Design the threaded end of a fire monitor's outlet pipe, onto which crews screw a foam or water barrel. Take the pipe's cut end as zero and measure towards the barrel.

- The pipe is stainless 304, 66 × 3.
- The barrel's nut is aluminium and has a G 2½ thread (75.18 mm, 11 to the inch) from 31 to 51 mm. Its lip starts at 27 mm, with a plain entry of 76.5 mm.
- A flat EPDM rubber gasket, 74 × 60 × 3 mm, lies in the nut against a seat at 55 mm. It should be squeezed by 0.5 mm.
- A blocked barrel at 1.2 MPa pulls with 5.2 kN. The barrel's weight adds 20 N·m.

It stands outdoors and carries 20 L/s of foam solution. Yearly need: 60.

Crews will change barrels on this thread for years, in the wet, and it is welded to 304 pipe. Stainless 304 suits both. The aluminium nut corrodes against it in the wet, though, and can seize, so the thread must be greased at each change of barrel, with silicone grease, as mineral grease swells the EPDM gasket. Everything on it is round, so it is turned: weld end first, then bore and thread.

The end face stands at 52.5 mm, which leaves the 3 mm gasket 2.5 mm when the nut is drawn up. The thread runs back from there to 28 mm, just inside the nut's lip, with 1.5 mm chamfers at both ends.

A 2 mm spigot centres the pipe for welding. It has to be narrower inside than the pipe, at 56 mm, so the bore opens again to 60 mm over an 8 mm cone. About 6 mm of wall is left under the thread. The blocked-barrel pull gives 5,200 / 594 = 9 MPa at the pipe weld, the thinnest place, and the weight adds about 2 MPa. The body behind the thread is 68 mm.

CAD program (FreeCAD, mm):

```python
"""Outlet nipple. z runs towards the barrel from the monitor's elevation axis; the pipe's cut end is at z = 261."""

import FreeCAD as App
import Part
from FreeCAD import Vector

LEAD_IN = 0.5  # chamfer on the weld spigot
PIPE_D = 66
PIPE_WALL = 3
BEND_R = 87
PIPE_BORE = PIPE_D - 2 * PIPE_WALL
WELD_SPIGOT_D, WELD_SPIGOT_BORE, WELD_SPIGOT_H = PIPE_BORE - 0.2, 56, 2  # it centres the pipe on a turned end for welding
SPINDLE_NECK_D = 68
G_THREAD = 75.18
COUPLING_Z = 288
GASKET_SEAT = 316
GASKET = (74, 60, 3)
GASKET_SQUEEZE = 0.5
NIPPLE_Z, NIPPLE_END = 3 * BEND_R, GASKET_SEAT - GASKET[2] + GASKET_SQUEEZE


def steps(start, *lengths):
    """Round body from z = start: (d, to z) for a cylinder, (d, d, to z) for a cone."""
    corners, z = [(0, start)], start
    for *diameters, end in lengths:
        corners += [(diameters[0] / 2, z), (diameters[-1] / 2, end)]
        z = end
    points = [Vector(x, 0, h) for x, h in dict.fromkeys([*corners, (0, z)])]
    section = Part.Face(Part.makePolygon(points + points[:1]))
    return section.revolve(Vector(0, 0, 0), Vector(0, 0, 1), 360)


def rims(piece, *wanted):
    """The round edges (d, z) of a piece."""
    circles = [e for e in piece.Edges if isinstance(e.Curve, Part.Circle)]
    return [e for e in circles for d, z in wanted if abs(2 * e.Curve.Radius - d) < 0.2 and (e.Curve.Center - Vector(0, 0, z)).Length < 0.01]


start = NIPPLE_Z - WELD_SPIGOT_H
nipple = steps(start, (WELD_SPIGOT_D, NIPPLE_Z), (PIPE_D, NIPPLE_Z + 6), (SPINDLE_NECK_D, COUPLING_Z + 1), (G_THREAD, NIPPLE_END))
nipple = nipple.cut(steps(start, (WELD_SPIGOT_BORE, NIPPLE_Z + 2), (WELD_SPIGOT_BORE, PIPE_BORE, NIPPLE_Z + 10), (PIPE_BORE, NIPPLE_END)))
nipple = nipple.makeChamfer(LEAD_IN, rims(nipple, (WELD_SPIGOT_D, start)))
nipple = nipple.makeChamfer(1.5, rims(nipple, (G_THREAD, NIPPLE_END), (G_THREAD, COUPLING_Z + 1)))
nipple = nipple.makeChamfer(1, rims(nipple, (PIPE_D, NIPPLE_Z)))

result = nipple
Part.show(result)
```
